One standing hind leg of a dinosaur exhibit hides the steel column that carries the body, and this part is the inner half of its soft shape, under a silicone skin. From a datum on the deck at the centre of the column's 200 mm square, 20 mm thick foot plate, the 80 mm square column leans back 205 mm by a height of 430 mm, then rises straight. The sculpted leg is 100 mm deep from its mid-plane at the shin and, on this half, about 175 mm at the thigh, where it ends against the belly about 1 m above the deck. A small rear toe on this half carries a claw rooted 274 mm behind the datum, 70 mm off the mid-plane and 306 mm up. The leg never moves. Six a year are wanted, and the halves must close round a column already standing.

Because the column is already up, each half needs an open channel on its flat face. Here that is 80 mm wide and 40 mm deep, half the column, and it follows the column's lean and bend. Glue in the channel holds the foam.

At the shin, the narrowest place, 100 − 5 − 40 = 55 mm of foam remains beside the column under the 5 mm skin. Higher up the leg swells, so it is hollowed to a wall of about 59 mm to save foam and weight.

A recess 204 mm long, 102 mm deep and 50 mm high clears this half of the foot plate. The rear toe is part of the same pour, with a socket for its claw. The top is trimmed to the belly's curve with a 4 mm seam.

The piece is polyurethane foam from a mould that opens away from the flat face, so all six copies match the sculpture. The rear toe overhangs about 40 mm off the plane of that face, and its socket opens downward, so both would lock in the mould. Loose pieces therefore form the socket and the space between the toe and that plane; they come out with the foam and are then pulled off it.

The part in CadQuery (millimetres):

```python
"""Leg inner foam."""

import math
import cadquery as cq

DECK_Z = 650
BODY_HEADING = 66  # from the plinth's length, toward the hall
BODY = cq.Location((-150, 2555, 0), (0, 0, -90 - BODY_HEADING))  # on the floor under the neck's swing axis
LEG = cq.Location((570, 3150, DECK_Z), (0, 0, 180))  # on the deck under the foot
SKIN = 5


class Form:
    """A body lofted through rows (ax, az, bx, bz, left, right, widest, na, nb): each section stands on the line a to b, bulges to
    its left and right, is widest at that share of the line, and is as full at a and at b as na and nb say (2 is an ellipse)."""

    def __init__(self, rows, grid, domes=(0, 0), swells=()):
        self.rows = rows
        self.grid = grid  # foam facets along the body and round half of it
        self.domes = domes  # how deep each end is rounded; 0 leaves it open
        self.swells = swells  # (radius, height, point, point, ...) on both sides: muscles and ridges, or hollows


def upright(*rows):
    """Rows from (x, bottom, top, half width, widest, n below, n above)."""
    return tuple((x, z0, x, z1, half, half, *rest) for x, z0, z1, half, *rest in rows)


def along(*rows, n=2.0):
    """Rows from (x, z, direction of the section, half length, left, right)."""
    ways = [(half * math.cos(math.radians(angle)), half * math.sin(math.radians(angle))) for _, _, angle, half, *_ in rows]
    return tuple((x - dx, z - dz, x + dx, z + dz, left, right, 0.5, n, n) for (x, z, _, _, left, right), (dx, dz) in zip(rows, ways))


def digit(*joints, thick=1.0):
    """Rows for a finger, toe, claw or tooth from (x, z, radius), each square to the line through them."""
    near = [(joints[max(k - 1, 0)], joints[min(k + 1, len(joints) - 1)]) for k in range(len(joints))]
    return along(*((x, z, math.degrees(math.atan2(b[1] - a[1], b[0] - a[0])) + 90, r, r * thick, r * thick) for (x, z, r), (a, b) in zip(joints, near)))


TRUNK_REAR = -1520
NECK_REAR = 420
TRUNK = upright(
    (TRUNK_REAR, 1720, 3020, 440, 0.5, 2.3, 2.2), (-1350, 1650, 3075, 500, 0.5, 2.2, 2.1), (-1100, 1630, 3115, 545, 0.52, 2.1, 2.0),
    (-850, 1680, 3140, 560, 0.52, 2.1, 2.0), (-600, 1755, 3135, 530, 0.5, 2.2, 2.0), (-400, 1810, 3110, 455, 0.48, 2.4, 2.2),
    (-250, 1845, 3075, 398, 0.46, 2.5, 2.5), (0, 1880, 3000, 396, 0.45, 2.5, 2.7), (170, 1915, 2925, 385, 0.46, 2.4, 2.6),
    (320, 1970, 2885, 335, 0.49, 2.2, 2.4), (450, 2055, 2885, 290, 0.52, 2.1, 2.3), (580, 2190, 2880, 245, 0.54, 2.0, 2.2))
TRUNK_SWELLS = (
    (70, 22, (-330, 370, 2790), (-700, 470, 2760), (-1050, 500, 2640), (-1400, 470, 2520)),  # the long muscle of the back
    (45, -20, (-420, 350, 2010), (-750, 440, 2040), (-1100, 440, 2000)),  # the fold between flank and belly
    (40, -12, (-500, 300, 1900), (-1100, 340, 1830)),
    (150, 32, (15, 396, 2280), (15, 396, 2300)), (135, 58, (-10, 390, 2430), (-10, 385, 2500)), (120, 28, (-20, 380, 2560), (-25, 360, 2680)),  # the shoulder
    (95, 28, (-90, 0, 3030), (-400, 0, 3110), (-850, 0, 3140), (-1280, 0, 3090)),  # the back runs up into the sail
    (55, 13, (-420, 430, 2150), (-640, 520, 2420)), (55, 13, (-640, 480, 2140), (-870, 560, 2420)), (55, 12, (-860, 500, 2140), (-1080, 540, 2400)))  # ribs
LEG_FORM = Form(along(
    (12, 0, 0, 172, 150, 150), (10, 70, 0, 178, 160, 160), (-28, 200, 8, 164, 138, 138), (-136, 325, 10, 122, 114, 114), (-192, 470, 2, 110, 100, 100),
    (-200, 690, 0, 122, 114, 114), (-160, 910, 0, 184, 160, 160), (-155, 1130, 0, 250, 200, 200), (-155, 1330, 0, 270, 215, 215), n=2.4), (36, 10), (0, 60))
DEW_TOE, DEW_OUT = Form(digit((-235, 500, 30), (-262, 430, 33), (-272, 360, 33), (-274, 310, 28)), (8, 4), (20, 12)), 70
SPUR_PLACE = cq.Location((-274, DEW_OUT, 306), (0, 88, 0))
SPUR = Form(digit((-12, 0, 19), (25, 0, 19), (65, -6, 13), (105, -22, 3), thick=0.8), (5, 4), (0, 3))


def between(points, x):
    """The height of a polyline at x."""
    (x0, z0), (x1, z1) = next((pair for pair in zip(points, points[1:]) if x <= pair[1][0]), points[-2:])
    return z0 + (z1 - z0) * (x - x0) / (x1 - x0)


def middle(row):
    return row[0] + (row[2] - row[0]) * row[6], row[1] + (row[3] - row[1]) * row[6]


def shrunk(rows, inset):
    """The rows of the body that lies so much further in."""
    out = []
    for k, row in enumerate(rows):
        before, after = rows[max(k - 1, 0)], rows[min(k + 1, len(rows) - 1)]
        run, span = math.dist(middle(before), middle(after)), math.dist(row[:2], row[2:4])
        ux, uz = (row[2] - row[0]) / span, (row[3] - row[1]) / span
        rises = [(after[i] - before[i]) * ux + (after[i + 1] - before[i + 1]) * uz for i in (0, 2)] + [after[i] - before[i] for i in (4, 5)]
        a, b, left, right = (inset * min(math.hypot(1, rise / run), 1.6) for rise in rises)
        out.append((row[0] + a * ux, row[1] + a * uz, row[2] - b * ux, row[3] - b * uz, row[4] - left, row[5] - right, *row[6:]))
    return out


def closed(rows, domes, inset):
    """The rows with a dome added at each end that has one."""
    for depth in domes:
        rows = rows[::-1]
        if depth:
            last, (x, z) = rows[-1], middle(rows[-1])
            span = math.dist(last[:2], last[2:4])
            dx, dz = (last[3] - last[1]) / span, (last[0] - last[2]) / span
            way = math.copysign(depth - inset, (x - middle(rows[-2])[0]) * dx + (z - middle(rows[-2])[1]) * dz)
            for angle in map(math.radians, (30, 60, 90)):
                f, out = round(math.cos(angle), 9), way * math.sin(angle)
                rows = rows + [(*(c + (v - c) * f + d * out for v, c, d in zip(last, (x, z, x, z), (dx, dz, dx, dz))), last[4] * f, last[5] * f, *last[6:])]
    return rows


def stations(form, inset, count, span=None):
    """Rows at even steps along the body, on curves that pass through the form's rows and never overshoot them."""
    outer, rows = closed(list(form.rows), form.domes, 0), closed(shrunk(form.rows, inset), form.domes, inset)
    steps = [(math.dist(a[:2], b[:2]) + math.dist(a[2:4], b[2:4]) + math.dist((*middle(a), a[4]), (*middle(b), b[4]))) / 3 for a, b in zip(outer, outer[1:])]
    runs = [sum(steps[:k]) for k in range(len(steps) + 1)]
    rates = [[(v - u) / h for u, v in zip(a, b)] for a, b, h in zip(rows, rows[1:], steps)]
    slopes = [rates[0], *([2 * p * q / (p + q) if p * q > 0 else 0 for p, q in zip(a, b)] for a, b in zip(rates, rates[1:])), rates[-1]]
    first, last = (between([(row[0], run) for row, run in zip(rows, runs)], x) for x in span) if span else (0, runs[-1])
    out = []
    for i in range(count + 1):
        run = first + (last - first) * i / count
        k = min(sum(run >= r for r in runs[1:]), len(steps) - 1)
        t, h = (run - runs[k]) / steps[k], steps[k]
        row = [(1 + 2 * t) * (1 - t) ** 2 * a + t * (1 - t) ** 2 * h * p + t * t * (3 - 2 * t) * b + t * t * (t - 1) * h * q
               for a, b, p, q in zip(rows[k], rows[k + 1], slopes[k], slopes[k + 1])]
        if span and i in (0, count):
            row[0] = row[2] = span[i > 0]
        out.append(row)
    return out


def swelling(point, swells):
    total, (x, y, z) = 0, (point[0], abs(point[1]), point[2])
    for radius, height, *line in swells:
        nearest = math.inf
        for a, b in zip(line, line[1:]):
            way = [v - u for u, v in zip(a, b)]
            t = min(max(sum((p - u) * w for p, u, w in zip((x, y, z), a, way)) / sum(w * w for w in way), 0), 1)
            nearest = min(nearest, math.dist((x, y, z), [u + t * w for u, w in zip(a, way)]))
        total += height * math.exp(-(nearest / radius) ** 2)
    return total


def outline(row, side, count):
    """Points and outward normals round one side of a section, from a to b."""
    span, (x, z), wide = math.dist(row[:2], row[2:4]), middle(row), row[4 if side > 0 else 5]
    if span < 1e-3:
        return [((x, 0, z), (0, 0, 0))] * (count + 1)
    ux, uz, out = (row[2] - row[0]) / span, (row[3] - row[1]) / span, []
    for j in range(count + 1):
        c, s = -math.cos(math.pi * j / count), round(math.sin(math.pi * j / count), 9)
        n, high = (row[7], span * row[6]) if c < 0 else (row[8], span * (1 - row[6]))
        size = (abs(c) ** n + s ** n) ** (-1 / n)
        up, across = math.copysign(abs(c) ** (n - 1), c) / high, s ** (n - 1) / wide
        length = math.hypot(up, across)
        out.append(((x + ux * high * c * size, side * wide * s * size, z + uz * high * c * size), (ux * up / length, side * across / length, uz * up / length)))
    return out


def surface(form, side, inset=0, span=None):
    """One side of the form as rows of points."""
    count, around = form.grid
    lines = []
    for row, outer in zip(stations(form, inset, count, span), stations(form, 0, count, span)):
        line = []
        for (point, _), (on_skin, normal) in zip(outline(row, side, around), outline(outer, side, around)):
            lift = swelling(on_skin, form.swells)
            line.append(tuple(round(p + lift * n, 4) for p, n in zip(point, normal)))
        lines.append(line)
    return lines


def facets(form, side=0, inset=0, span=None, past=0):
    """The faces of the whole form, or of one side of it with a flat back that lies so far past the middle."""
    if side:
        rings = surface(form, side, inset, span)
        rings = [[(r[0][0], -side * past, r[0][2]), *r, (r[-1][0], -side * past, r[-1][2])] for r in rings] if past else rings
        flats = [[r[0] for r in rings] + [r[-1] for r in rings[::-1]]]
        bands = [rings]
    else:
        bands = [surface(form, s, inset, span) for s in (1, -1)]
        rings, flats = [a + b[::-1] for a, b in zip(*bands)], []
    faces = [corners for band in bands for a, b in zip(band, band[1:]) for j in range(len(a) - 1) for corners in ((a[j], a[j + 1], b[j + 1]), (a[j], b[j + 1], b[j]))]
    return [corners for corners in (list(dict.fromkeys(face)) for face in faces + flats + [rings[0], rings[-1]]) if len(corners) > 2]


def sculpt(form, side=0, inset=0, span=None, past=0):
    """The form as a solid. It is lofted in flat facets of a scale's size, which the mould maker's machine can take"""
    faces = [cq.Face.makeFromWires(cq.Wire.makePolygon([cq.Vector(*p) for p in corners], close=True))
             for corners in facets(form, side, inset, span, past)]
    return cq.Solid.makeSolid(cq.Shell.makeShell(faces))


def groove(points, width, depth):
    """A channel along a polyline (x, z), centred on y = 0."""
    ways = [cq.Vector(b[0] - a[0], b[1] - a[1], 0).normalized() for a, b in zip(points, points[1:])]
    mitres = [(a + b) * (width / 2 / (1 + a.dot(b))) for a, b in zip(ways[:1] + ways, ways + ways[-1:])]
    sides = [[(x - s * m.y, z + s * m.x) for (x, z), m in zip(points, mitres)] for s in (1, -1)]
    return cq.Workplane("XZ").workplane(offset=-depth / 2).polyline(sides[0] + sides[1][::-1]).close().extrude(depth)


def carved(solid, *tools):
    """The solid less the tools, without the crumbs that they may leave."""
    return cq.Workplane(obj=max(solid.cut(*tools).Solids(), key=lambda piece: len(piece.Faces())))


SEAM = 4  # between hides that meet; filled with silicone and painted over
HIP_X = -205  # where the leg's column rises into the body
COLUMN = 80
FLANGE = 200
FOOT_T = 20
ANKLE_Z = 430

# moulded foam
toe = sculpt(DEW_TOE, 0, SKIN).moved(cq.Location((0, DEW_OUT, 0)))
foam = sculpt(LEG_FORM, 1, SKIN).fuse(toe)

# sockets and faces that meet other hides
spur = sculpt(SPUR).moved(SPUR_PLACE)
trunk = sculpt(Form(TRUNK, (22, 14), (0, 110), TRUNK_SWELLS), 0, -SEAM, (TRUNK_REAR - 100, NECK_REAR))
belly = trunk.moved(LEG.inverse * BODY)
flange = cq.Workplane("XY", origin=(0, 0, -1)).box(FLANGE + 4, FLANGE + 4, 51, centered=(True, True, False))

# hollows and beds for the frame
room = sculpt(Form(LEG_FORM.rows[4:], (14, 6), (75, 75)), 1, 64, past=3)
column = groove(((0, FOOT_T), (HIP_X, ANKLE_Z), (HIP_X, 1500)), COLUMN, COLUMN)

result = carved(foam, spur, belly, flange.val(), room, column.val())
```
